A robot's hand slides out by 20 mm on two stems that are fixed to a moving disc and run in bushes of 12 mm bore and 12 mm length. Above the disc's face, with the hand drawn back, the bushes lie at 3.5 to 15.5 and 38.5 to 50.5 mm, a fixed set screw with a 3.5 mm point comes in from the side at 34.5 mm and has to end the stroke both ways, and a 13 mm bore leaves room up to 78 mm. The disc offers a 10 mm hole through its 3.5 mm floor in a 27 mm spot face, and an M6 × 80 screw from above must also hold an air muscle's plate beneath it. Each stem bends with up to 24 N m when the plug is pushed home; it lives behind a rubber cover outdoors, and 120 are made a year.

Bending decides the section. With the 7 mm bore that the long screw needs, a 12 mm stem has a modulus of 150 mm³, so 24 N m gives 160 MPa. Stainless 420 carries that and resists rust behind the cover. It is turned from bar, and the shank is ground to 11.96 mm for the bushes.

A foot 26 mm across and 3 mm thick spreads the screw's clamp on the disc and stays 0.5 mm short of the lower bush. The spigot under it is 3.3 mm long, 0.2 mm less than the floor, so the foot always lands first.

The set screw's point runs in a slot 4 mm wide and 23.5 mm long. Less the 3.5 mm point, that leaves exactly 20 mm of stroke. The slot is 1.8 mm deep and leaves only 0.7 mm over the bore, but even at full stroke it begins 9 mm above the lower bush's lower end, where the bending is greatest.

CAD program (build123d, mm):

```python
"""Stretch stem."""

import math
from collections import namedtuple
from functools import cache
from build123d import *

A1_X, A2_Z = 104, 946
UPPER_ARM, ELBOW_DROP, UPPER_RISE = 666, 49, 41.3
FOREARM, FOREARM_LIFT, FOREARM_FALL = 546, 16, 42.5
PILOT_PLAY = 0.04
CAP_CEILING = 73
Tier = namedtuple("Tier", "reach lug_at lever crest lobe lip flank depth", defaults=[6])
LIP_R = 15.3
STRETCH_TIER = Tier(13.5, 0, 42.5, 23.5, 23.5, LIP_R, 1.3)
DISC_FLOOR = 3.5
SEAT_LAP = 5
STRETCH, STEM_D, STEM_BORE, STEM_L, STEM_FOOT, STEM_SPIGOT = 20, 12, 7, 70, (26, 3), 10
DOG_AT = 57
DOG_D = 3.5
DOG_SLOT = 1.8
BASE = Pos(A1_X, 0, 0)
SHOULDER = BASE * Pos(0, 0, A2_Z)
UPPER = SHOULDER * Rot(0, -UPPER_RISE, 0)
ELBOW = UPPER * Pos(UPPER_ARM, 0, -ELBOW_DROP)
FORE = ELBOW * Rot(0, UPPER_RISE + FOREARM_FALL, 0)
WRIST = FORE * Pos(FOREARM, 0, FOREARM_LIFT)
SOFT = Pos(WRIST.position)
SLIDE_DISC = SOFT * Pos(0, 0, SEAT_LAP - CAP_CEILING - 2 * STRETCH_TIER.reach)
FRONT = (1, 0, 0)
REAR = (-1, 0, 0)


def turn(points, edge=0.5, mode=Mode.ADD):
    """Revolves an outline of (diameter, z) about Z; its square outside corners get a lead-in chamfer."""
    corners = [Vector(d / 2, z) for d, z in points]
    sense = sum(a.cross(b).Z for a, b in zip(corners, corners[1:] + corners[:1]))
    outline = []
    for before, here, after in zip(corners[-1:] + corners, corners, corners[1:] + corners[:1]):
        a, b = here - before, after - here
        square = a.normalized().cross(b.normalized()).Z * math.copysign(1, sense) > 0.95
        cut = edge if square and here.X > 0 and min(a.length, b.length) > 2.5 * edge else 0
        outline += [here - a.normalized() * cut, here + b.normalized() * cut] if cut else [here]
    with BuildSketch(Plane.XZ) as section:
        Polygon(*(outline if sense > 0 else outline[::-1]), align=None)
    revolve(section.sketch, Axis.Z, mode=mode)


def sweep_x(sketch, x0, x1, mode=Mode.ADD):
    return extrude(Plane.YZ.offset(x0) * sketch, abs(x1 - x0), dir=FRONT if x1 > x0 else REAR, mode=mode)


def pad(width, height, corner=0, at=(0, 0)):
    with BuildSketch() as sketch:
        with Locations(at):
            if corner >= min(width, height) / 2:
                SlotOverall(max(width, height), min(width, height), rotation=90 * (height > width))
            elif corner:
                RectangleRounded(width, height, corner)
            else:
                Rectangle(width, height)
    return sketch.sketch


STEM_TOP = SOFT.position.Z - SLIDE_DISC.position.Z - DISC_FLOOR - STEM_L  # below the wrist's axis, drawn back


@cache
def make_stretch_stem():
    """Z is 0 under its foot. A long screw through it holds the stem, and the muscle under it."""
    shank, spigot, (foot, foot_t) = STEM_D - PILOT_PLAY, STEM_SPIGOT - PILOT_PLAY / 2, STEM_FOOT
    with BuildPart() as stem:
        turn([(STEM_BORE, 0.2 - DISC_FLOOR), (spigot, 0.2 - DISC_FLOOR), (spigot, 0), (foot, 0), (foot, foot_t), (shank, foot_t), (shank, STEM_L), (STEM_BORE, STEM_L)], 0.3)
        sweep_x(pad(4, STRETCH + DOG_D, 2, (0, STEM_L + STEM_TOP - DOG_AT + STRETCH / 2)), STEM_D / 2 - DOG_SLOT, STEM_D, Mode.SUBTRACT)  # for the dog screw
    return stem.part


result = make_stretch_stem()
```
